Under a drone's rear motors a shell in two halves hangs from an 18 mm steel tube and carries a valve and a spinning spray head, under 0.5 kg in all. This is one half. Datum is the tube's lower end, on its axis. A 4 mm hole crosses the tube 13 mm up. The valve lies crosswise, 28 mm inward and 67 mm down: 30 mm across, reaching 19.5 mm from the joint plane, with an 8 mm pin reaching 23 mm. The spray head's upright axis is 92 mm inward; its top flange, 53 × 3 mm with flats 51 mm apart, lies 119 mm down, over a 50 mm barrel. Wires and a 10 mm hose to the valve come down inside the tube; a 12 mm hose leaves the valve downward. A ring, its bore tapering from 26.5 to 25.9 mm, slides down the tube to squeeze both halves between 53 and 23 mm up. Two 3.5 mm screws enter from this side. 60,000 a year.

Hose, wires, valve and spray head can only be laid in from the side, so the shell splits along its middle plane and each half is moulded in one pull. PA6-GF30 keeps a 2.5 mm wall stiff.

At the top the half closes round the tube. Its outside widens from 26 to 26.6 mm, so the ring wedges tight as it comes down. Each half stops 0.25 mm short of the joint plane, which makes sure the tube is gripped before the halves meet. A 3.9 mm peg enters the tube's cross hole, so the lance can't turn or drop even if the ring loosens.

The valve's pin sits in an 8.1 mm hole. The spray head's flange drops into a groove whose flats are 51.2 mm apart, which stops it from spinning with its motor. The shell is open at its lower edge, where the hose comes out. Two 9 mm bosses take the screws, one near the tube and one near the spray head.

The model, in build123d:

```python
"""Lance half a. z is up and x outward; the joint plane is y = 0, and the tube's lower end lies at z = -203 on the z axis."""

import math
from build123d import *

DRAFT, WALL = 1, 2.5
CUT = Mode.SUBTRACT
PILOT = {2.2: 1.8, 2.9: 2.3, 3.5: 2.8, 4.2: 3.3}  # holes for thread-forming screws
STEM_D = 18
STEM_WALL = 1.5
STEM_PEG = -190
STEM_END = -203
LANCE_W = 22
LANCE_GAP = 0.25
ATOMIZER_X = -92
ATOMIZER_TOP = -322
BARREL_FLATS = 51
DISC_Z = -394
VALVE_AT = (-28, -270)
LANCE_SCREWS = ((8, -228), (-56, -330))


def sin(a):
    return math.sin(math.radians(a))


def cos(a):
    return math.cos(math.radians(a))


def outline(points, r=0):
    """A closed sketch through the points, its corners rounded by r."""
    points = list(points)
    if sum(a[0] * b[1] - a[1] * b[0] for a, b in zip(points, points[1:] + points[:1])) < 0:
        points.reverse()
    face = Face(Wire.make_polygon(points))
    return face.fillet_2d(r, face.vertices()) if r else face


def rect(x0, x1, y0, y1, r=0):
    return outline([(x0, y0), (x1, y0), (x1, y1), (x0, y1)], r)


def oblong(w, h, r=0, x=0, y=0):
    return rect(x - w / 2, x + w / 2, y - h / 2, y + h / 2, r)


def disc(d, x=0, y=0):
    return Face(Wire.make_circle(d / 2, Plane((x, y, 0), x_dir=(cos(37), sin(37), 0), z_dir=(0, 0, 1))))


def prism(sketch, a, b, axis="Z", draft=DRAFT):
    """The sketch, in (x, y), (x, z) or (y, z), drawn along the axis from a to b; it narrows toward b by the draft."""
    plane, sign = {"X": (Plane.YZ, 1), "Y": (Plane.XZ, -1), "Z": (Plane.XY, 1)}[axis]
    sketch = sketch if sketch.normal_at().Z > 0 else -sketch
    solid = Solid.extrude(sketch, (0, 0, abs(b - a)))
    if draft:
        solid = solid.draft([f for f in solid.faces() if abs(f.normal_at().Z) < 0.1], Plane.XY, draft)
    solid = solid.mirror(Plane.XY) if (b - a) * sign < 0 else solid
    return solid.moved(plane.location * Pos(0, 0, a * sign))


def pad(sketches, a, b, axis="Z", draft=DRAFT, mode=Mode.ADD):
    add([prism(s, a, b, axis, draft) for s in (sketches if isinstance(sketches, list) else [sketches])], mode=mode)


def pocket(sketches, a, b, axis="Z", draft=DRAFT):
    pad(sketches, a, b, axis, draft, CUT)


def block(sketches, a, b, axis="Z", mode=Mode.ADD):
    pad(sketches, a, b, axis, 0, mode)


def pierce(d, spots, a, b, axis="Z"):
    block([disc(d, *p) for p in spots], a, b, axis, CUT)


def spun(profile, r=0):
    """The profile (radius, z) revolved about z."""
    return Solid.revolve(outline(profile, r).moved(Rot(0, 0, 37) * Plane.XZ.location), 360, Axis.Z)


LANCE_SIDE = [(18, -197), (-19, -197), (-27, -213), (-97, -311), (-65, -333), (-62, -345), (-44, -338), (18, -246)]


def lance_body():
    cap = spun([(0, -302), (3, -302), (24, -303), (29, -308), (29, -331), (3, -331.6), (0, -331.6)]).moved(Pos(ATOMIZER_X, 0, 0))
    side = prism(outline(LANCE_SIDE, 5), -1, LANCE_W, "Y", 2)
    side = side.chamfer(2, None, side.edges().group_by(Axis.Y)[-1])
    return side.fuse(cap, spun([(0, -149.6), (13, -150), (13.3, -181), (13.5, -182), (13.5, -200), (0, -200)]))


s = 1

room = prism(Face(outline(LANCE_SIDE, 5).outer_wire().offset_2d(-WALL)), -2, LANCE_W - WALL, "Y", 2)
mouth = prism(outline([(22, -249), (8, -249), (-47, -331), (-44, -345), (0, -345)]), -3, LANCE_W - WALL - 0.5, "Y", 2)
seat = [(0, -304.8), (21.5, -305.4), (25, -309.5), (25, ATOMIZER_TOP + 0.1), (26.6, ATOMIZER_TOP), (26.6, ATOMIZER_TOP - 3), (25, ATOMIZER_TOP - 3.1), (25, -350), (0, -350)]
with BuildPart() as half:
    add(lance_body())
    add(room, mode=CUT)
    add(mouth, mode=CUT)
    pad([disc(9, *p) for p in LANCE_SCREWS], LANCE_W - 2.2, 0, "Y")
    pad(disc(14, *VALVE_AT), LANCE_W - 1, LANCE_W + 2, "Y", 10)
    add((spun(seat) & prism(oblong(80, BARREL_FLATS + 0.2), 0, DISC_Z, draft=0)).moved(Pos(ATOMIZER_X, 0, 0)), mode=CUT)
    pierce(STEM_D, [(0, 0)], -140, STEM_END)
    pad(disc(3.9, 0, STEM_PEG), STEM_D / 2 + 1, STEM_D / 2 - STEM_WALL, "Y", 2)
    pierce(8.1, [VALVE_AT], 0, 30, "Y")
    pocket([disc(4.2 if s > 0 else PILOT[3.5] + 0.15, *p) for p in LANCE_SCREWS], 0, LANCE_W + 1 if s > 0 else LANCE_W - 2, "Y", 0.55)
    block(oblong(400, 900), -50, LANCE_GAP, "Y", CUT)
    if s < 0:
        mirror(about=Plane.XZ, mode=Mode.REPLACE)

result = half.part
```
